Design one blade of a two-blade folding propeller for a crop-spraying drone.

- The propeller turns counter-clockwise seen from above. Its diameter is 965 mm and its pitch 508 mm, both matched to the motor.
- Top speed is 3,990 rpm. Peak lift is 183 N per propeller, so about 92 N per blade.
- The blade swings on a 10 mm steel bush, 36 mm from the shaft's axis. Above it is a plastic washer and below it a rubber cushion, with 9 mm between them.
- The shaft's head, 20 mm across, stands between the two blades. The blade must swing at least 120° each way for folding.
- Rotation alone straightens it.
- Sun, rain, grit and crop chemicals.
- 18,000 a year, each to the same weight and shape so that pairs balance.

Pairs must match at 18,000 a year, which favours a mould over hand-laid carbon. I use 30% glass-filled nylon. The mould parts along the twisted camber surface and is gated at the root.

The blade reaches 446.5 mm from its pivot. The twist follows the 508 mm pitch, about 9.5° at the tip, and is held to 21° inboard. The chord is widest, 73 mm, at 115 mm from the pivot and falls to 16 mm at the tip. Thickness drops from 6 to 1.6 mm, which keeps mass away from the tip. The blade curves up by 20 mm, so that its outward pull offsets part of the bending from lift.

That pull is about 3.7 kN at top speed, an estimate to be tested. The eye is 36 mm wide and 9 mm thick. Solid, it would sink and trap voids, so flutes core it from both faces down to a 3.6 mm web. They curve round the eye and run along the pull, so they don't cut across it.

The model, in CadQuery:

```python
"""Blade CCW."""

import math
import cadquery as cq

CORE_DRAFT = 2
PROP_D, PROP_PITCH, PIVOT, PIVOT_D = 965, 508, 36, 10
ROOT_T = 9
ROOT_W = 36
ROOT_LEN = 42
FLUTE_W, FLUTE_WEB, FLUTE_R, FLUTE_END = 2.6, 3.6, 11.5, 31  # flutes along the pull core the eye from both faces
BLADE_TIP, STEEPEST, CONING, LAND = PROP_D / 2 - PIVOT, 21, 20, 0.9
BLADE_ROWS = [(18, 14, -14, 5.8), (ROOT_LEN, 21, -25, 6), (60, 23, -31, 5.9), (82, 25, -38, 5.6), (115, 28, -45, 5), (165, 28, -44, 4.3), (230, 25, -39, 3.8),
              (300, 21, -32, 3.3), (370, 16, -25, 2.7), (420, 10, -20, 2.2), (BLADE_TIP, 1, -15, 1.6)]  # from the pivot: leading edge, trailing edge, thickness


def tan(angle):
    return math.tan(math.radians(angle))


def slot(a, b, width, z):
    middle = ((a[0] + b[0]) / 2, (a[1] + b[1]) / 2)
    return cq.Workplane("XY", origin=(0, 0, z)).pushPoints([middle]).slot2D(b[0] - a[0] + width, width).val()


def chord_line(x):
    """Height and slope of the chord at x from the pivot: the pitch's own angle outboard, easing to flat at the root."""
    ease = min(max((x - BLADE_ROWS[1][0]) / (BLADE_ROWS[4][0] - BLADE_ROWS[1][0]), 0), 1)
    slope = min(PROP_PITCH / (2 * math.pi * (x + PIVOT)), tan(STEEPEST)) * ease * ease * (3 - 2 * ease)
    return CONING * (max(x - BLADE_ROWS[1][0], 0) / (BLADE_TIP - BLADE_ROWS[1][0])) ** 1.5 + 6 * slope, slope


def aerofoil(x, lead, trail, thick, hand):
    rise, slope = chord_line(x)
    shape = [(0, 0), (0.06, 0.55), (0.3, 1), (0.65, 0.66), (1, 0)]  # along the chord, share of the thickness

    def point(u, share, side):
        y = lead + u * (trail - lead)
        return cq.Vector(x, hand * y, rise + slope * y + side * (LAND + share * (thick - LAND)) / 2 + 0.4 * slope * (lead - trail) * u * (1 - u))

    back, face = ([point(u, share, side) for u, share in shape] for side in (1, -1))
    steps = [math.sqrt(u) for u, _ in shape]
    return cq.Wire.assembleEdges([
        cq.Edge.makeSpline(back, parameters=steps),
        cq.Edge.makeLine(back[-1], face[-1]),
        cq.Edge.makeSpline(face, parameters=steps),
        cq.Edge.makeLine(face[0], back[0]),
    ])


def flutes(width, z):
    """A hairpin round the eye, and three straight flutes between its legs."""
    outer, inner = FLUTE_R + width / 2, FLUTE_R - width / 2
    hairpin = (
        cq.Workplane("XY", origin=(0, 0, z))
        .moveTo(FLUTE_END, outer)
        .lineTo(0, outer)
        .threePointArc((-outer, 0), (0, -outer))
        .lineTo(FLUTE_END, -outer)
        .threePointArc((FLUTE_END + width / 2, -FLUTE_R), (FLUTE_END, -inner))
        .lineTo(0, -inner)
        .threePointArc((-inner, 0), (0, inner))
        .lineTo(FLUTE_END, inner)
        .threePointArc((FLUTE_END + width / 2, FLUTE_R), (FLUTE_END, outer))
        .close()
        .val()
    )
    return [hairpin, *(slot((FLUTE_R - 2.5 - 2.5 * abs(k), k * FLUTE_R / 2), (FLUTE_END, k * FLUTE_R / 2), width, z) for k in (-1, 0, 1))]


hand = 1

half, top = ROOT_W / 2, ROOT_T / 2
eye = (
    cq.Sketch()
    .polygon([(-half, -half), (ROOT_LEN - 12, -half), (ROOT_LEN, 10 - half), (ROOT_LEN, half - 10), (ROOT_LEN - 12, half), (-half, half), (-half, -half)])
    .vertices("<<X[1]").fillet(12).reset()
    .vertices("<X").fillet(half - 0.5).reset()
    .vertices(">X").fillet(4).reset()
)
# the eye runs out into the aerofoil without a step
runout = cq.Workplane("XZ").polyline([(half, top), (ROOT_LEN, top), (ROOT_LEN, top / 2)]).close().extrude(ROOT_W, both=True)
root = cq.Workplane("XY").placeSketch(eye).extrude(top, taper=CORE_DRAFT).cut(runout)
root = root.union(root.mirror("XY"))

blade = cq.Solid.makeLoft([aerofoil(*row, hand) for row in BLADE_ROWS])
part = root.union(cq.Workplane(obj=blade))
part = part.cut(cq.Workplane("XY").circle((PIVOT_D + 0.2) / 2).extrude(ROOT_T, both=True))

for s in (1, -1):
    for narrow, wide in zip(flutes(FLUTE_W, s * FLUTE_WEB / 2), flutes(FLUTE_W + 0.4, s * top)):
        part = part.cut(cq.Workplane(obj=cq.Solid.makeLoft([narrow, wide], True)))

result = part
```
